Design the mount that holds an aileron servo inside a drone's right wing and carries its access cover.

Positions are (aft of the spar, out from the middle, height above the chord plane), in mm.
- Upper skin, formed ASA: its inner face is about 16.7 high here. The mount may be fixed only to it.
- Cover: 64 x 54 x 1, centred at (37, 692), flush with the lower skin at height -6; four 2.2 mm tapping screws on 56 x 46.
- Servo: 10 mm thick, lying flat at height 7.5; two lugs 2 mm thick, with holes at (56, 702.5) and (18, 688.5), screwed from below.
- Pushrod: leaves aft at 675 out, near height -1; push or pull of 120 N.
- Servo lead: comes from inboard at (20, height 6.7).
- Spar cap: reaches 4 mm aft of the spar; keep clear.
- 200 a year.

The servo's push has to reach the upper skin, and the cover needs a seat 22 mm below it. One upright ring does both. It follows the cover's outline with 2 mm walls, and its top edge is cut to the skin's curve and bonded there.

The lugs sit on two blocks, 6 mm wide, that grow from the front and rear walls and stand against the skin from height 8.5 up. The screws pull the servo up against them, so the 120 N goes straight into the walls. Round bosses in the corners take the cover's screws, in 1.7 mm holes 7 deep.

The rear wall has a 7.2 mm notch for the pushrod and the inboard wall an 8 mm hole for the lead. The front is trimmed at 4.3, clear of the spar cap.

Curved top, blocks and bosses come out together when sintered in PA12, which also holds tapping screws and grows much as the ASA does.

The model, in FreeCAD:

```python
"""Right servo frame."""

import math
import FreeCAD as App
import Part
from FreeCAD import Vector

# the wing's own frame: x from the spar, z from the chord plane
SIDES = (-1, 1)  # left, right
RIB_DEPTH = 1.265
CAMBER, EDGE = 0.03, 1.8  # camber / chord, and the thickness of the trailing edge
ROOT_Y, PANEL_Y = 106, 1040  # the tip beyond PANEL_Y is a bonded piece
PANEL = [(ROOT_Y, -98, 146, 0.14), (PANEL_Y, -32, 138, 0.125)]  # y, leading edge, trailing edge, thickness / chord
CAP_W = 8
CONDUIT = (20, 6.7)
WING_SERVO_X, WING_SERVO_Z, LINK_Y = 45, 7.5, 675
COVER_AT, COVER, COVER_SCREWS, COVER_T = (37, 692), (64, 54), (56, 46), 1
SERVO_HOLES = [(-11, -22), (27, -8)]
HORN_Z = 5.5


def steps(a, b, count):
    return [a + (b - a) * k / (count - 1) for k in range(count)]


def grid(size):
    """The corners of a centred rectangle."""
    return [(a * size[0] / 2, b * size[1] / 2) for a in SIDES for b in SIDES]


def spline(points):
    curve = Part.BSplineCurve()
    curve.interpolate(Points=points, Parameters=[float(k) for k in range(len(points))])
    return curve.toShape()


def arch(points):
    """A spline through the points, closed by a straight line."""
    points = [Vector(*p) for p in points]
    return Part.Wire([spline(points), Part.LineSegment(points[-1], points[0]).toShape()])


def brick(x, y, z):
    """The block between two values on each axis."""
    return Part.makeBox(*(max(v) - min(v) for v in (x, y, z)), Vector(min(x), min(y), min(z)))


def rounded_block(length, width, height, radius):
    """A block centred on the z axis, with its upright edges rounded."""
    block = Part.makeBox(length, width, height, Vector(-length / 2, -width / 2, 0))
    return block.makeFillet(radius, [e for e in block.Edges if e.BoundBox.ZLength > height / 2])


def foil(s, chord, thick, camber, edge):
    """Upper and lower height of a four-digit aerofoil at the fraction s of its chord."""
    half = 5 * (thick - 0.3 * edge) * (0.2969 * math.sqrt(s) - 0.126 * s - 0.3516 * s ** 2 + 0.2843 * s ** 3 - 0.1036 * s ** 4) + edge * s / 2
    line = camber * chord * ((0.8 * s - s * s) / 0.16 if s < 0.4 else (0.2 + 0.8 * s - s * s) / 0.36)
    return line + half, line - half


def foil_points(front, rear, thick, camber=0, edge=EDGE, depth=0, end=1):
    """(x, height) from the trailing edge over the nose and back, depth under the skin, up to the fraction end of the chord."""
    def skin(u):
        s = end * (0.6 * (1 - math.cos(u * math.pi / 2)) + 0.4 * u * u)
        return Vector(front + s * (rear - front), foil(s, rear - front, thick, camber, edge)[u < 0], 0)

    points = []
    for u in steps(1, -1, 25):
        along = (skin(u - 0.002) - skin(u + 0.002)).normalize()
        point = skin(u) + Vector(-along.y, along.x, 0) * depth
        points.append((point.x, point.y))
    return points


def wing_row(y):
    """Leading edge, trailing edge and thickness of the panel at y; it is ruled between its ends."""
    root, tip = ((r[1], r[2], (r[2] - r[1]) * r[3]) for r in PANEL)
    return [a + (b - a) * (y - ROOT_Y) / (PANEL_Y - ROOT_Y) for a, b in zip(root, tip)]


def wing_heights(x, y):
    """Upper and lower face of the panel at (x, y)."""
    front, rear, thick = wing_row(y)
    return foil((x - front) / (rear - front), rear - front, thick, CAMBER, EDGE)


def panel(y0, y1, depth=0, end=1):
    rows = [arch([(x, y, h) for x, h in foil_points(*wing_row(y), CAMBER, EDGE, depth, end)]) for y in (y0, y1)]
    return Part.makeLoft(rows, True, True)


def cover():
    """The servo cover's outer face in the wing's frame, with z into the wing."""
    x, y = COVER_AT
    low = [wing_heights(x + dx, y + dy)[1] for dx, dy in ((0, 0), (10, 0), (0, 10))]
    along, out = Vector(10, 0, low[1] - low[0]), Vector(0, 10, low[2] - low[0])
    normal = along.cross(out)
    return App.Placement(Vector(x, y, low[0]), App.Rotation(along, normal.cross(along), normal, "ZXY"))


def servo_screws():
    """The two lug holes of the servo, on its mid plane."""
    return [Vector(WING_SERVO_X - x, LINK_Y + HORN_Z - z, WING_SERVO_Z) for x, z in SERVO_HOLES]


def make_right_servo_frame():
    """Bonded under the upper skin; it carries the servo and the cover."""
    base = (cover() * App.Placement(Vector(0, 0, COVER_T), App.Rotation())).toMatrix()
    lugs = servo_screws()
    room = panel(COVER_AT[1] - 40, COVER_AT[1] + 40, RIB_DEPTH + 0.08, 0.9).translated(Vector(1.1, 0, 0))  # it seats on its rear wall

    frame = rounded_block(*COVER, 30, 4).cut(rounded_block(COVER[0] - 4, COVER[1] - 4, 30, 2))
    frame = frame.multiFuse([Part.makeCylinder(3.4, 30, Vector(x, y, 0)) for x, y in grid(COVER_SCREWS)])
    frame = frame.removeSplitter().transformed(base)

    blocks = []
    for p, wall in zip(lugs, (COVER_AT[0] + COVER[0] / 2 - 1.2, COVER_AT[0] - COVER[0] / 2 + 0.6)):
        blocks.append(brick((p.x + math.copysign(3, p.x - wall), wall), (p.y - 3, p.y + 3), (p.z + 1, 30)))
    frame = frame.multiFuse(blocks).removeSplitter()
    frame = frame.common(room.fuse(brick((0, 80), (COVER_AT[1] - 35, COVER_AT[1] + 35), (-12, 2))))

    frame = frame.cut(brick((-20, CAP_W / 2 + 0.3), (COVER_AT[1] - 50, COVER_AT[1] + 50), (-20, 40)))  # clear of the spar cap
    frame = frame.cut(brick((WING_SERVO_X + 15, 80), (LINK_Y - 3.6, LINK_Y + 3.6), (-12, 4.6)))  # pushrod
    frame = frame.cut(Part.makeCylinder(4, 20, Vector(CONDUIT[0], COVER_AT[1] - 40, CONDUIT[1]), Vector(0, 1, 0)))  # lead
    for p in lugs:
        frame = frame.cut(Part.makeCylinder(0.85, 5.5, p + Vector(0, 0, 1)))
    for x, y in grid(COVER_SCREWS):
        frame = frame.cut(Part.makeCylinder(0.85, 7, Vector(x, y, 0)).transformed(base))
    return frame.removeSplitter()


result = make_right_servo_frame()
Part.show(result)
```
